An operator lifts a laser cell's hood by putting four fingers into a recess in its front. Your part is the body of that recess, behind the skin.

The skin is 2 mm aluminium 5052, slightly curved, 938 mm radius inside. Its opening is 196 mm wide and 36 mm high; use its centre as datum. Two flat end plates close the recess sideways, with inner faces 204 mm apart, centred on the opening. Motors stand 60 mm behind the skin.

Lifting takes about 20 N. Someone will also tug at the hood while it is locked: allow 200 N, anywhere in the recess. No laser light may pass. Fingers must find a hold without a sharp edge. We build 40 hoods a year.

A plain channel closes the recess from behind with two folds and no tooling. I cut it from 2 mm 5052, the skin's own alloy, so it can be welded to skin and end plates with continuous, light-tight seams.

It is 204 mm long, to fit between the end plates, 50 mm high and 34 mm deep. That takes the fingers and stays well clear of the motors. Inside it is 46 mm high, so the skin's opening has 5 mm of free room behind its upper and lower edges, which gives the fingertips a hold. What they pull on is the skin's own cut edge, 2 mm thick. It is drawn square, and a plain channel leaves it bare, so the need for a hold without a sharp edge is not yet met. I therefore ask the skin's designer to round it from both faces to a 1 mm radius, which makes it a half-round, all round the opening, before the channel is welded behind it. The need is met only with that rounding; the channel's walls stand clear of it. The inner corners have a 2 mm radius.

A hand loads only about 80 mm of the length. The 200 N tug bends a wall most when it acts at the back, which shares it between both walls. I take each as a cantilever from its weld: 100 x 32 / (80 x 2² / 6) = 60 MPa. That is below the 65 MPa or so at which 5052 softened by welding begins to yield, even with no help from the end plates.

CAD program (CadQuery, mm):

```python
"""Hood grip. Origin: behind the opening's centre, 0.35 mm behind the skin's inner face; x along the hood, y up, z out to the operator."""

import cadquery as cq


def channel(length, width, depth, radius):
    """A block below z = 0, with its two long bottom edges rounded."""
    return (
        cq.Workplane("XY", origin=(0, 0, -depth))
        .box(length, width, depth, centered=(True, True, False))
        .edges("|X and <Z")
        .fillet(radius)
    )


HOOD_SKIN = 2
GRIP = (208, 50, 34)

length = GRIP[0] - 2 * HOOD_SKIN
grip = channel(length, GRIP[1], GRIP[2], 2 * HOOD_SKIN).cut(
    channel(length, GRIP[1] - 2 * HOOD_SKIN, GRIP[2] - HOOD_SKIN, HOOD_SKIN)
)

result = grip
```
